Hollow motor shaft for a robot wrist: 3,030 rpm, 0.7 N m peak, 40 N thrust either way from the gear. An 11.8 mm axle passes through it without contact. Heights start at the rear bearing's inner face and run toward the encoder:

- Oil seal lip for 15 mm: -47.6 to -44.6, in grease
- Gear's wave generator, bore 16: -43.5 to -37.3
- Front bearing 6803 (17 bore): -22.8 to -17.8
- Magnet ring, bore 26, bonded: -14.8 to -2.8
- Rear bearing 6803: 0 to 5
- Brake stack, bore 17: 5 to 18.7. Its discs need driving by tabs 3.8 wide that reach in to 7.5 mm radius. Its 85 N spring must be held at 18.7 by a DIN 471 17 x 1 circlip.
- Encoder hub and disc, bore 15: 20.9 to 28.9, with a set screw

Bearing inner rings are 19.9 mm outside. 4,500 a year.

Everything here is threaded onto one line, so diameters must fall from the magnet ring toward both ends. I turn the shaft from hollow C45 bar with a 13 mm bore, which leaves 0.6 mm round the axle. C45 can be hardened where the seal runs; that 15 mm land is then ground, as are the seats for wave generator, bearings and encoder hub.

The magnet ring bonds to a 25.9 mm seat and stops on a 28.9 mm collar. Shoulders of 19.7 mm touch only the bearings' inner rings. The brake's 85 N spring presses the rear ring onto its shoulder with twice the gear's thrust, so the rotor can't shift.

One keyway, 4 mm wide and 1.2 deep, drives the discs and runs out at the encoder end, where the set screw bears in it. Under it 0.8 mm of wall remains, the thinnest place. The torque is small, so I accept that.

The part in build123d (millimetres):

```python
"""Small rotor shaft. The rear bearing's inner face lies at z = 3.3, and z runs toward the encoder."""

from build123d import *

EDGE = 0.4  # lead-in chamfer
PRESS = 0.03  # interference on a ground diameter
BEARING_PRESS = 0.012  # ground journals, within m5
PLAY = 0.04  # pilots and sliding seats
BOND = 0.1  # seats bonded with epoxy, off the shaft
PLATE_T = 6
PILOT_H = 1.5
NIP = 0.2
LOWER_POST = 12
UPPER_POST = 15
BOARD_T, COVER_T = 1.6, 1.5
STAR_LIFT = 4
STAR_T = 2.5
FRICTION_T = 1.5
KEYWAY = 4
KEYWAY_DEPTH = 1.2
SHIM_T, FORK_H, READER_H, DISC_T, DISC_LIFT = 3, 7.5, 3, 0.6, 7
BUSH_RIM = 1
RING_WALL = 1.5
SLIDE_T = 1
FLAT_RING_T = 1.2


class Joint:
    """The sizes of one joint; each height follows from the one below it."""

    def __init__(self, **sizes):
        self.__dict__.update(sizes)
        self.end = -self.output + self.rim_t + self.gap  # the housing's open end
        self.seal_top = self.end + 1 + self.seal_w
        self.gear_face = -self.output + self.flange_t
        self.spline_top = self.gear_face + self.spline_w
        self.seat = self.gear_face + self.gear_len
        self.web_top = self.seat + self.web
        self.front_bearing = self.web_top - self.bearing_w
        self.front_seat = self.front_bearing - self.wave_h  # the front bearing floats on its wave washer
        self.stack = self.web_top + 1 + self.winding
        self.stack_top = self.stack + self.stack_len
        self.plate_top = self.sleeve_top + PLATE_T
        self.rear_bearing = self.sleeve_top - PILOT_H - NIP
        self.retainer = self.rear_bearing - self.retainer_t
        self.retainer_seat = self.retainer + self.retainer_screw_len
        self.star = self.plate_top + STAR_LIFT
        self.clutch = self.star + STAR_T + FRICTION_T  # the wave spring's seat
        self.clip = self.clutch + self.clutch_h + FRICTION_T
        self.hub = self.clip + self.clip_t + self.clip_edge
        self.hub_seat = self.journal - 2
        self.key_floor = self.journal / 2 - KEYWAY_DEPTH
        self.key_end = self.star - FRICTION_T - 0.5
        self.board = self.plate_top + LOWER_POST
        self.board_top = self.board + BOARD_T
        self.disc = self.board_top + DISC_LIFT
        self.shaft_top = self.disc + DISC_T + 0.5
        self.magnet = self.board_top + SHIM_T + FORK_H
        self.cover = self.board_top + UPPER_POST
        self.axle_top = self.magnet + READER_H
        self.axle_seat = -self.output - self.axle_boss
        self.axle_free = self.axle_d - 0.2
        self.ring_thread = self.axle_d - 1
        self.ring_seat = self.ring_thread + 2 * RING_WALL
        self.seal_floor = self.gear_face - self.inner_seal_w - 0.3
        self.neck = self.cover + COVER_T + BUSH_RIM
        self.cap_seat = self.cover + COVER_T + self.top_post
        self.ring_r = self.port_d / 2 - FLAT_RING_T  # under the flat ring
        self.step_r = self.ring_r - SLIDE_T


LARGE = Joint(
    name="Large", body_d=119, port_d=116, port=70.5, output=65.2, top=68, blend=13, wall=3, rim_z=46, rim_slope=12, cap_edge=12,
    rim_t=2.7, gap=4, flange_t=9.2, flange_hub=90, flange_recess=64, pilot=92,
    screw=4, port_screws=10, bolt_circle=102, port_screw_len=12, port_thread=9.5, keyhole=8.6, twist=9, hexagon=7, hexagon_h=2.8, washer=8, washer_t=0.8,
    boss=8, boss_h=8, port_floor=29, window=(52, -10, 41), ribs=range(60, 301, 30),
    seal_d=112, seal_w=6, gear_size=25, gear_d=110, gear_len=34, spline_d=85, spline_w=12, flex_t=3.3, teeth_d=63.5,
    gear_screws=12, gear_screw_len=30, out_screws=16, out_circle=77, out_screw_len=12,
    web=4, sleeve_top=11, plate_d=106, plate_circle=96, plate_screws=(60, 120, 240, 300), flat=45,
    stator_d=85, stack_len=13, winding=5.5, stator_rim=2.2, gap_d=63, rotor_bore=32, lead_y=-18,
    bearing="6805", journal=25, bearing_d=37, bearing_w=7, inner_ring=28.8, wave_n=60, wave_h=1.6, wave_free=2.8, wave_t=0.5, shaft_end=24, shaft_bore=20,
    retainer_d=52, retainer_t=3, retainer_circle=45, retainer_screw=3, retainer_screw_len=12,
    land=22, inner_seal_d=28, inner_seal_w=4, lock_screw=16,
    friction_d=34, clutch_n=320, clutch_h=2.2, clutch_free=4, clip_t=1.2, clip_groove=23.9, clip_edge=1.7, clip_w=3, clip_lug=4.4, clip_hole=2,
    axle_d=18, axle_bore=14, axle_press=0.06, axle_boss=5, bush_d=16, bush_web=12, bush_bore=8, hub_d=34, disc_circle=29, disc_d=56, magnet_d=46,
    brake_r=35.5, brake_angle=146, spoke_fillet=6, head_angle=180, post_circle=99, posts=(45, 135, 225, 315), top_post=12, board_d=106,
    rated=67, peak=150)
SMALL = Joint(
    name="Small", body_d=77, port_d=75, port=46, output=48.65, top=55.5, blend=9, wall=2.5, rim_z=24, rim_slope=21, cap_edge=9,
    rim_t=2.5, gap=3.75, flange_t=7.65, flange_hub=55, flange_recess=34, pilot=56,
    screw=3, port_screws=8, bolt_circle=64, port_screw_len=8, port_thread=6, keyhole=6.8, twist=11, hexagon=5.5, hexagon_h=2, washer=6, washer_t=0.5,
    boss=6.5, boss_h=6.5, port_floor=22, window=(34, -8, 23), ribs=(),
    seal_d=72, seal_w=4, gear_size=14, gear_d=70, gear_len=23.5, spline_d=50, spline_w=7, flex_t=2.4, teeth_d=35.6,
    gear_screws=8, gear_screw_len=22, out_screws=8, out_circle=44, out_screw_len=10,
    web=3, sleeve_top=5, plate_d=68, plate_circle=59, plate_screws=(45, 168, 270), flat=27.5,
    stator_d=50, stack_len=8, winding=4, stator_rim=1.6, gap_d=35, rotor_bore=26, lead_y=-10,
    bearing="6803", journal=17, bearing_d=26, bearing_w=5, inner_ring=19.9, wave_n=35, wave_h=1.4, wave_free=2.4, wave_t=0.3, shaft_end=16, shaft_bore=13,
    retainer_d=36, retainer_t=2, retainer_circle=31, retainer_screw=2, retainer_screw_len=10,
    land=15, inner_seal_d=21, inner_seal_w=3, lock_screw=12,
    friction_d=24, clutch_n=85, clutch_h=1.5, clutch_free=2.7, clip_t=1, clip_groove=16.2, clip_edge=1.2, clip_w=2.3, clip_lug=3.8, clip_hole=1.7,
    axle_d=12, axle_bore=8.5, axle_press=0.04, axle_boss=3, bush_d=12, bush_web=9, bush_bore=6, hub_d=25, disc_circle=20.5, disc_d=32, magnet_d=22,
    brake_r=24, brake_angle=210, spoke_fillet=1.5, head_angle=120, post_circle=60, posts=(60, 180, 300), top_post=8, board_d=68,
    rated=7.8, peak=28)
MAGNET_OVER = 2
LARGE.sockets = {"motor": (37, -19, 270), "port power": (38, -3.5, 90), "port bus": (41.5, 22, 90), "axle power": (37, 11.5, 90), "axle bus": (31, 24, 90), "fused power": (10, 44.5, 0),
                 "disc": (-44, 19, 0), "ring": (-44, -19, 0)}
SMALL.sockets = {"motor": (22.5, -12, 270), "port power": (22.5, 0.5, 270), "port bus": (22.5, 11, 90), "axle power": (-9.5, -24, 160), "axle bus": (3.5, -26, 0), "fused power": (4.5, -20, 0),
                 "disc": (5.5, 26, 80), "ring": (-25, 8.5, 160)}
LARGE.lengths = {"motor": 70, "disc": 38, "ring": 35, "port power": 57, "port bus": 50, "axle power": 54, "axle bus": 70, "fused power": 60}
SMALL.lengths = {"motor": 65, "disc": 39, "ring": 36, "port power": 34, "port bus": 22, "axle power": 38, "axle bus": 45, "fused power": 39}
LARGE.ties = {"power": (27.5, -29.8, 49.4), "bus": (27.5, 30.7, 48.5)}
SMALL.ties = {"power": (19, 23.5, 36), "bus": (16, 22, 32)}
LARGE.pin_side, SMALL.pin_side = 1, -1


def chamfered(corners):
    """A closed outline of (r, z); a third number breaks that corner by so much."""
    points = []
    for before, here, after in zip(corners[-1:] + corners, corners, corners[1:] + corners[:1]):
        if len(here) == 2:
            points.append(here)
            continue
        for other in (before, after):
            p = Vector(here[:2]) + (Vector(other[:2]) - Vector(here[:2])).normalized() * here[2]
            points.append((p.X, p.Y))
    return points


def section(corners, plane=Plane.XZ):
    """The sketch of a closed outline; on Plane.XZ it is half a section to revolve."""
    with BuildSketch(plane) as sketch:
        with BuildLine():
            Polyline(*chamfered(corners), close=True)
        make_face()
    return sketch.sketch


def rotor_shaft_section(j, stock=0):
    """Ground seats for seal, wave generator, bearings and encoder hub; turned seats for rotor, brake and circlip"""
    land, seat, journal = j.land / 2 + stock, (j.shaft_end + PRESS) / 2 + stock, (j.journal + BEARING_PRESS) / 2 + stock
    free, shoulder, rotor, brake, end = j.journal / 2 - 0.1, j.inner_ring / 2 - 0.1, (j.rotor_bore - BOND) / 2, (j.journal - PLAY) / 2, (j.hub_seat - PLAY) / 2 + stock
    low, cam, high, stop = j.seal_floor + 0.5, j.gear_face + 0.8, j.shaft_top, j.stack - MAGNET_OVER
    rear, groove, wall = j.rear_bearing + j.bearing_w, j.clip - 0.1, j.clip + j.clip_t
    return [(j.shaft_bore / 2, low, 0.2), (land, low, EDGE + stock), (land, cam), (seat, cam, 0.2 + stock), (seat, j.spline_top), (free, j.spline_top), (free, j.front_bearing - 1),
            (journal, j.front_bearing - 0.5), (journal, j.web_top), (shoulder, j.web_top), (shoulder, j.web_top + 1), (rotor + 1.5, j.web_top + 1, EDGE), (rotor + 1.5, stop), (rotor, stop),
            (rotor, j.stack_top + MAGNET_OVER, EDGE), (shoulder, j.stack_top + MAGNET_OVER), (shoulder, j.rear_bearing), (journal, j.rear_bearing), (journal, rear), (brake, rear + 1),
            (brake, groove), (j.clip_groove / 2, groove), (j.clip_groove / 2, wall), (brake, wall), (brake, j.hub, 0.3), (end, j.hub), (end, high, 0.3), (j.shaft_bore / 2, high, 0.2)]


j = SMALL

with BuildPart() as shaft:
    revolve(section(rotor_shaft_section(j)), Axis.Z)
    with BuildSketch(Plane.YZ.offset(-j.key_floor)):
        SlotCenterPoint((0, j.disc), (0, j.key_end), KEYWAY)
    extrude(amount=-2 * KEYWAY_DEPTH, mode=Mode.SUBTRACT)

result = shaft.part
```
